In a jaw crusher the moving wear plate lies on a flat seat, under a nose on the jaw. This part fills the space between them and clamps the plate. Datum, in mm: the plate's upper back corner on the seat; "forward" is toward the rock.

- Plate: 590 wide, 95 thick. Its end slopes down from the corner at 15°, forward.
- Nose: its underside is 67 above the corner and rises forward at 7° for 99.
- Three M24 bolts, at the middle and ±236, run parallel to the nose's underside and cross the seat 23 above the corner. Square heads, 36 across and 15 high, face the rock. Each pulls 94 kN. Nobody can hold the heads.
- Plate lengths vary by up to 4.
- Lumps of 320 strike it; it may reach 110 forward.
- It must come loose once the nuts are slack.
- 60 a year.

Drawn rearward, a wedge with faces at 7° and 15° pushes the plate down its seat and, through the sloping end, back against it. The 22° between the faces also frees it, as long as they are greased: to stay stuck it would need a friction of tan 11° = 0.19 on both. Greased steel has about 0.12, but dry or rusty steel can pass 0.19 and hold the wedge with the nuts slack. So both faces must be coated with anti-seize paste each time it is fitted.

Rock strikes the front, so I use cast steel, which takes blows that could crack grey iron. It is sand-cast, and both wedge faces are milled.

The wedge is 590 mm wide like the plate and about 103 high at the front. Its back stands 15 mm off the seat. Using that draw takes up 15 × (tan 7° + tan 15°) = 5.9 mm of plate length, more than the 4 asked.

Three slots, 42 mm wide, keep the 36 mm square heads from turning, as their diagonal is 51. The heads lie about 8 mm below the front face, out of the rock's way.

The part in OpenSCAD (millimetres):

```openscad
// Clamp wedge. Drawn rearward between the jaw's nose and the plate's dovetail; the origin is under the middle bolt's head.

$fn = 96;

DRAFT = 1.2;
POCKET_DRAFT = 3;
STOCK = 5;
CAST_R = 6;
NOSE = [-224, -186];
SEAT_U = -125;
WEDGE_SLOPE = 7;
WEDGE_U = -228;
WEDGE_DRAW = 15;
WEDGE_RELIEF = 36;
WEDGE_STOCK = 4;
WEDGE_BOLT_AT = [-203, -232];
WEDGE_BOLT_X = 236;
WEDGE_SLOT_W = 42;
WEDGE_HOLE = 28;
FEED_W = 600;
MOVING_L = 940;
MOVING_W = 590;
MOVING_V = -735;
DOVETAIL = 15;

function slope(run, angle) = run * tan(angle);

MOVING_TOP = MOVING_V + MOVING_L / 2;

// A point of the jaw's side view, about the wedge's bolts; z points out of the wedge
function about_bolt(point) =
    let (d = point - WEDGE_BOLT_AT)
    [d[0] * sin(WEDGE_SLOPE) + d[1] * cos(WEDGE_SLOPE),
     d[1] * sin(WEDGE_SLOPE) - d[0] * cos(WEDGE_SLOPE)];

// Extrudes a side view from x0 to x1.
module across(x0, x1) {
    translate([x0, 0, 0])
        rotate([90, 0, 90])
            linear_extrude(x1 - x0)
                children();
}

// The space between two flanks with draft both ways from the parting at z = 0.
module between_flanks(x0, x1) {
    high = FEED_W / 2;
    lean = slope(high, DRAFT);
    rotate([90, 0, 0])
        linear_extrude(4 * high, center = true)
            polygon([[x0, 0], [x0 + lean, -high], [x1 - lean, -high],
                     [x1, 0], [x1 - lean, high], [x0 + lean, high]]);
}

function under_nose(u, stock = 0) =
    [u, NOSE[1] - slope(u - NOSE[0], WEDGE_SLOPE) - stock];

function on_plate(u, stock = 0) =
    [u, MOVING_TOP - slope(SEAT_U - u, DOVETAIL) - stock];

// The wedge's upper and lower face at a depth u, from the side, about its bolts.
function wedge_side(u, stock = 0) =
    [about_bolt(under_nose(u, -stock)), about_bolt(on_plate(u, stock))];

// With stock on both wedge faces; it is parted under the bolts' heads.
module wedge_casting() {
    front = wedge_side(WEDGE_U, WEDGE_STOCK);
    rear = wedge_side(SEAT_U - WEDGE_DRAW, WEDGE_STOCK);
    top = front[0][0];
    brow = front[0][1];
    chin = front[1][1];
    low = front[1][0] + slope(chin, WEDGE_SLOPE + DOVETAIL);
    back = rear[0][1];
    heel = rear[1];

    intersection() {
        across(-MOVING_W, MOVING_W)
            offset(r = CAST_R) offset(delta = -CAST_R)
                polygon([
                    [top + slope(brow, DRAFT), 0],
                    [top, brow],
                    [low + slope(chin, POCKET_DRAFT), chin],
                    [low, 0],
                    heel,
                    [top - WEDGE_RELIEF, back - slope(WEDGE_RELIEF, WEDGE_SLOPE)],
                    [top, back + WEDGE_RELIEF]
                ]);
        between_flanks(-MOVING_W / 2, MOVING_W / 2);
    }
}

difference() {
    intersection() {
        wedge_casting();
        seat = wedge_side(SEAT_U);
        front = wedge_side(WEDGE_U - STOCK);
        across(-MOVING_W, MOVING_W)
            polygon([seat[0], seat[1], front[1], front[0]]);
    }
    for (k = [-1, 0, 1])
        translate([k * WEDGE_BOLT_X, 0, 0]) {
            // slots keep the square heads from turning
            translate([-WEDGE_SLOT_W / 2, -MOVING_W / 2, 0])
                cube([WEDGE_SLOT_W, MOVING_W, MOVING_W]);
            cylinder(h = MOVING_W, d = WEDGE_HOLE, center = true);
        }
}
```
